- Latches both legs of a U-lock and tests its four-digit code. x runs along the crossbar from midway between the legs; z is up.
- Legs: 9.53 mm round at x ±30, in 10 mm sockets, notched 3.5 mm deep and 3.8 mm wide on their −x sides. A 3 kN pull along y is shared equally.
- Slides 3 mm to −x in a 3 mm slot. Its floor is at z 4.4 by the left leg and z 3 under the clutches. A well from x −39.2 to −32.2 goes down to z −6.3, and the spring's pocket, from x −21.5 to the return stop, to z −2.4. From x 20.3 the slot is open below. Two button stalks push at x 27.2, z ±5.75.
- A 5 mm spring, centred at z 0.35, presses at x −12; the return stop is at x −8.8.
- Four clutches, bore 15 mm: lands 3.3 mm thick start at x −10, −3, 4 and 11. Behind each is a recess of 9.1 mm radius. Gates are 4 mm wide and reach 9.05 mm radius.
- At the left, the room has 9 mm radius, narrowing at 45° beyond x −38.
- Greased, damp; 200,000 a year.

One flat blank can do every job: a hook for the left leg, a foot for the spring, four teeth, and a nose for the right leg. It is stamped from 2.66 mm C45 strip, hardened to 45 HRC and zinc plated. It is baked at about 200 °C straight after plating, because hydrogen from the bath can crack steel this hard.

Hook and nose stand 2 mm in their notches, so the 3 mm stroke clears them by 1 mm. Each is 3.2 mm wide and spans 8.3 mm of open socket. At 1.5 kN the bending stress is 1,500 x 8.3 / 8 / 3.77 = about 410 MPa, well under the yield of about 1,200. That width is also 1.2 thicknesses, which suits blanking.

Teeth wait 0.2 mm behind the lands and reach z 8.7, so the clutches turn past them. The bolt's back stays at z 6.8 there, inside the 15 mm bores. The hook's top corner has a 3 mm radius, because a square one would strike the narrowing room at full stroke.

The part in CadQuery (millimetres):

```python
"""Bolt. A hook over the left leg, a foot for the return spring, a tooth for each clutch, and a nose before the right leg.

It is drawn lying flat: y here is the height z above the crossbar's axis, and z here is the thickness, which the lock centres on that axis.
"""

import cadquery as cq

LEG_X = 30  # half the leg centres, and the radius of the bow
ROD_D = 9.525  # 3/8 inch bar
DIALS = 4
PITCH = 7
PACK_START = -11
SOCKET_D = 10
STROKE, CATCH = 3, 2  # the catch is how far the bolt stands in each notch
BOLT_T, BOLT_SOLE, BOLT_TOP, CORNER_R = 2.66, 3.1, 6.8, 0.5
FINGER_W, HOOK_TOP, HOOK_TIP, HOOK_R = 3.2, 8.8, -6, 3  # hook, foot and nose are each a finger wide
TOOTH_W, TOOTH_TOP, TOOTH_GAP = 3.2, 8.7, 0.2
SPRING_X = -21.5
SPRING_L = 9.5
POCKET_FLOOR = -2.4
STACK_INSET = 1  # the dials cover the joints between the clutches
LAND_W = 3.3
PLAY = 0.3
FIT = 0.2
DIAL_X = [PACK_START + (i + 0.5) * PITCH for i in range(DIALS)]
CLUTCH_X = [x - PITCH / 2 + STACK_INSET for x in DIAL_X]
HOOK_X, NOSE_X = (x - ROD_D / 2 + CATCH for x in (-LEG_X, LEG_X))  # the bolt's latching edges
FOOT_X = SPRING_X + SPRING_L

tail, arch, heel = HOOK_X - FINGER_W, (SOCKET_D + FIT) / 2, NOSE_X - FINGER_W
knee, toe = SPRING_X + STROKE + PLAY, POCKET_FLOOR + PLAY

upright = cq.selectors.ParallelDirSelector(cq.Vector(0, 0, 1))
hook_corner = cq.selectors.NearestToPointSelector((tail, HOOK_TOP, BOLT_T / 2))

bolt = (
    cq.Workplane("XY")
    .polyline([
        (tail, HOOK_TOP), (tail, HOOK_TIP), (HOOK_X, HOOK_TIP), (HOOK_X, arch), (knee, arch), (knee, BOLT_SOLE),
        (FOOT_X, BOLT_SOLE), (FOOT_X, toe), (FOOT_X + FINGER_W, toe), (FOOT_X + FINGER_W, BOLT_SOLE),
        (heel, BOLT_SOLE), (heel, -BOLT_TOP), (NOSE_X, -BOLT_TOP), (NOSE_X, BOLT_TOP),
        (PACK_START, BOLT_TOP), (knee + FINGER_W, HOOK_TOP),
    ])
    .close()
    .extrude(BOLT_T)
    # the lower half of each tooth is sunk in the bolt
    .pushPoints([(x + LAND_W + TOOTH_GAP + TOOTH_W / 2, BOLT_TOP) for x in CLUTCH_X])
    .rect(TOOTH_W, 2 * (TOOTH_TOP - BOLT_TOP))
    .extrude(BOLT_T)
)
bolt = bolt.edges(upright - hook_corner).fillet(CORNER_R)
bolt = bolt.edges(upright).edges(hook_corner).fillet(HOOK_R)

result = bolt
```
